An encoder's glass disc must turn with a motor shaft but run on bearings of its own. This spindle carries it. The datum is the encoder's mounting face; stations run away from the motor.

- Two 8 x 16 x 5 ball bearings side by side, at 2 to 12, held on the spindle as a pair.
- Coupling disc: ends at -0.3. It has a slot 2.92 wide and 2.5 deep that springs onto the spindle.
- Code disc: glass, 39 across, bore 10, 1 thick, underside at 14.5. It is centred on the running spindle and then bonded.
- Turn-counting magnet: 6 x 3, magnetised across, its outer face at 20. The sensor sits under a board at 22.
- The detector board reaches to 11 mm from the axis, with its top at 13.
- 4,000 r/min, up to 100 °C; no outside load.
- 12,000 a year.

The disc's lines read true only if its seat runs true to the bearings, so the 8 mm journal and the seat are turned in one chucking.

The bearings stop against a 10 mm step at station 12. A groove 6 across, in front of them, takes an E-clip. The disc lies on a flange 18 across and 1.5 thick, which ends 2 mm short of the detector board's edge. Its pilot is 9.8 in the 10 mm bore, so the disc can be shifted 0.1 mm any way while it is centred, before the glue sets.

The end is drilled 6.1 x 3 for the magnet, with 1.85 mm of wall round it. Stainless 303 machines well and is practically non-magnetic; a plain steel wall would draw off the field that the sensor needs.

At the motor end, two milled flats leave a tang 3 wide and 2.5 long. The coupling grips it by 0.08, so there is no backlash.

CAD program (FreeCAD, mm):

```python
"""Encoder spindle."""

import math
import FreeCAD as App
import Part
from FreeCAD import Vector

ENCODER_BEARING = (8, 16, 5)
STUB_D = 12
TANG_W, TANG_H = 3, 2.5
DECK_Z = 12
SPINDLE_BEARING_Z = DECK_Z - 2 * ENCODER_BEARING[2]
SPINDLE_STEP_D, SPINDLE_FLANGE_D, SPINDLE_FLANGE_T, SPINDLE_END = 10, 18, 1.5, 20
SPINDLE_RING = (6, 12, 0.7)  # DIN 6799 groove, outside, thickness
DISC_BORE = 10
DISC_Z = 14.5
DISC_PLAY = 0.2  # room to centre the tracks on the running spindle, within 0.005, before the glue is cured
TURN_MAGNET = (6, 3)


def section(points):
    """Half a section through the axis, as (radius, z), to be revolved."""
    corners = [Vector(r, 0, z) for r, z in points]
    return Part.Face(Part.makePolygon(corners + corners[:1]))


def ring_section(bore, diameter, z0, z1):
    """Half the section of a ring."""
    r0, r1 = bore / 2, diameter / 2
    return section([(r0, z0), (r1, z0), (r1, z1), (r0, z1)])


def stepped(start, steps):
    """A shaft's profile from one end toward its largest diameter; steps are (diameter, the station where it ends, chamfer)."""
    points, z = [], start
    for diameter, end, edge in steps:
        way = math.copysign(1, end - z)
        points += [(diameter / 2 - edge, z), (diameter / 2, z + way * edge), (diameter / 2, end)]
        z = end
    return points


JOURNAL_GRIP = 0.01  # k5 on the bearing journals


def tang_cheeks(z):
    """What is milled from a shaft's end to leave a coupling tang along Y, between z and z + TANG_H."""
    width = STUB_D + 2
    return [Part.makeBox(STUB_D, width, TANG_H, Vector(x, -width / 2, z))
            for x in (-TANG_W / 2 - STUB_D, TANG_W / 2)]


SPINDLE_FRONT_STEPS = [(ENCODER_BEARING[0] + JOURNAL_GRIP / 2, DECK_Z, 0.3), (SPINDLE_STEP_D, DISC_Z - SPINDLE_FLANGE_T, 0.2), (SPINDLE_FLANGE_D, DISC_Z, 0.2)]
SPINDLE_REAR_STEPS = [(DISC_BORE - DISC_PLAY, DISC_Z, 0.3)]
SPINDLE_GROOVE_Z = SPINDLE_BEARING_Z - SPINDLE_RING[2] - 0.05
MAGNET_POCKET = TURN_MAGNET[0] + 0.1

floor = SPINDLE_END - TURN_MAGNET[1]
axis = (Vector(0, 0, 0), Vector(0, 0, 1), 360)
spindle = section([(0, -TANG_H), *stepped(-TANG_H, SPINDLE_FRONT_STEPS), *stepped(SPINDLE_END, SPINDLE_REAR_STEPS)[::-1],
                   (MAGNET_POCKET / 2, SPINDLE_END), (MAGNET_POCKET / 2, floor), (0, floor)]).revolve(*axis)
groove = ring_section(SPINDLE_RING[0], SPINDLE_STEP_D, SPINDLE_GROOVE_Z, SPINDLE_BEARING_Z).revolve(*axis)
spindle = spindle.cut(groove)
for cheek in tang_cheeks(-TANG_H):
    spindle = spindle.cut(cheek)

result = spindle.removeSplitter()
Part.show(result)
```
